Two short pins in line carry the lid of a bench centrifuge, which swings through 100° dozens of times a day and is wiped with detergent or 70% ethanol. Measured inward from the outer end face of the ABS hinge block, each pin passes 2.98 mm bores in walls at 0 to 2, 5.5 to 9 and 22 to 25.5 mm, with 6 mm free beyond; between 9 and 22 mm it carries the lid's knuckle, bored 3.2 mm, and two O-rings of 2.5 mm bore at 13.2 and 17.8 mm, while outside the end face the housing comes within 2.4 mm of the axis from below. The pin is pushed in from outside without glue, must come out again the same way, stays still against about 22 N mm of drag from its rings, and bears up to 30 N from the knuckle when the lid is pressed right above it; 60,000 are needed a year.

A 3.0 mm shank suits all three neighbours: 0.02 mm tight in the block, 0.2 mm free in the lid, and thick enough to stretch the O-rings so that they drag. Strength does not decide it: 30 N in the middle of the 13 mm gap gives 30 × 13 / 4 = 98 N mm, or 37 MPa.

The shank is 25.5 mm long and so reaches through the innermost wall. Its end tapers to 2 mm over 1 mm, which is smaller than the rings' 2.5 mm bore, so it opens them instead of cutting them.

A knurl on the 9 mm under the head, drawn plain, keeps the pin from turning: 22 N mm is 15 N at its surface. It ends where the gap begins, so it never passes through lid or rings.

The 4.5 x 1 mm head stops the pin at the end face, gives pliers an edge for drawing it out, and clears the housing below.

Stainless 304 wire resists the wet cleaning. The head takes about 2.1 mm of wire, less than one diameter, so a single cold-heading blow forms it.

The model, in FreeCAD:

```python
"""Hinge pin. z runs outward from its inner tip; the hinge block's outer end face is at z = PIN_L, under the head."""

import FreeCAD as App
import Part
from FreeCAD import Vector

BLOCK_W = 64
PIN_D = 3
PIN_X = 6.5
PIN_HEAD = (4.5, 1)
PIN_L = BLOCK_W / 2 - PIN_X


def turned(*outline):
    """A body of revolution about z from (r, z) corners."""
    points = [Vector(r, 0, z) for r, z in outline]
    section = Part.Face(Part.makePolygon(points + points[:1]))
    return section.revolve(Vector(0, 0, 0), Vector(0, 0, 1), 360)


PIN_OUTLINE = [(0, 0), (PIN_D / 2 - 0.5, 0), (PIN_D / 2, 1), (PIN_D / 2, PIN_L), (PIN_HEAD[0] / 2, PIN_L), (PIN_HEAD[0] / 2, PIN_L + PIN_HEAD[1] - 0.3),
               (PIN_HEAD[0] / 2 - 0.4, PIN_L + PIN_HEAD[1]), (0, PIN_L + PIN_HEAD[1])]

result = turned(*PIN_OUTLINE)
Part.show(result)
```
